- Blade at each end of a mixer's paddle. It lifts meat off the tub's round bottom and keeps it from sticking to the end wall.
- Welded to a round shaft of 25.4 mm, with its face set 30 degrees from the shaft's axis.
- The tub's inside radius is 130.5 mm about that axis.
- Room along the shaft, from the blade's centre: 31.5 mm toward the end wall and 28 toward a fixed fin. This allows for the 13 mm that the paddle slides when it is taken out.
- One part must serve both ends.
- Worst load: a jam with 75 N m on this blade alone, in either direction, without bending it for good.
- Raw meat, salt, daily brushing.
- 4,000 a year.

The blade has two edges to sweep, bottom and end wall, so it is an L: a head 28 mm deep along the bottom, and a stem that leans toward the wall. Head and stem reach 34 mm on the wall's side and 30 on the fin's. Set at 30 degrees, that is 31 and 27.6 mm along the shaft.

The outer edge reaches 126 mm. A straight edge set askew would stand off the round bottom in the middle, so it is curved to a 504 mm radius and keeps about 4 mm all along.

It is laser-cut from 6.35 mm 304. A jam presses on the head with 75 / 0.112 / cos 30° = 770 N. The stem widens to 56 mm at the shaft, where this makes about 200 MPa; yield is 215, so the weld needs a test. A hollow of 80 mm radius fits the foot to the shaft for welding.

The part in CadQuery (millimetres):

```python
"""End blade. An L, whose stem wipes the end wall."""

from math import radians, sin
import cadquery as cq

BLADE_T = 6.35
PADDLE_D = 25.4
SWEEP_R, TWIST, STEM_ROOT, STEM_NECK, HEAD_DEPTH, BLADE_CORNER = 126, 30, 60, 28, 28, 6
EDGE_R = SWEEP_R / sin(radians(TWIST)) ** 2  # the twisted edge follows the tub's bottom
SADDLE_R, SADDLE_GAP = 80, 0.52
END_BLADE_IN = 30
END_BLADE_OUT = 34
END_BLADE_NECK = 22
left = -END_BLADE_IN
right = END_BLADE_OUT
neck = END_BLADE_NECK

top = SWEEP_R - HEAD_DEPTH / 2
base = cq.Workplane("XY", origin=(0, 0, -BLADE_T / 2))

head = (
    base.center(0, SWEEP_R - EDGE_R)
    .circle(EDGE_R)
    .circle(EDGE_R - HEAD_DEPTH)
    .extrude(BLADE_T)
)
stem = (
    base.polyline([
        (-STEM_ROOT / 2, 0),
        (STEM_ROOT / 2, 0),
        (neck + STEM_NECK / 2, top),
        (neck - STEM_NECK / 2, top),
    ])
    .close()
    .extrude(BLADE_T)
)
bounds = (
    cq.Workplane("XY")
    .box(right - left, EDGE_R, 2 * BLADE_T, centered=(False, False, True))
    .translate((left, 0, 0))
)
saddle = (
    base.center(0, PADDLE_D / 2 + SADDLE_GAP - SADDLE_R)
    .circle(SADDLE_R)
    .extrude(BLADE_T)
)

result = (
    head.union(stem)
    .intersect(bounds)
    .edges("|Z")
    .filter(lambda corner: corner.Center().y > PADDLE_D / 2)
    .fillet(BLADE_CORNER)
    .cut(saddle)
)
```
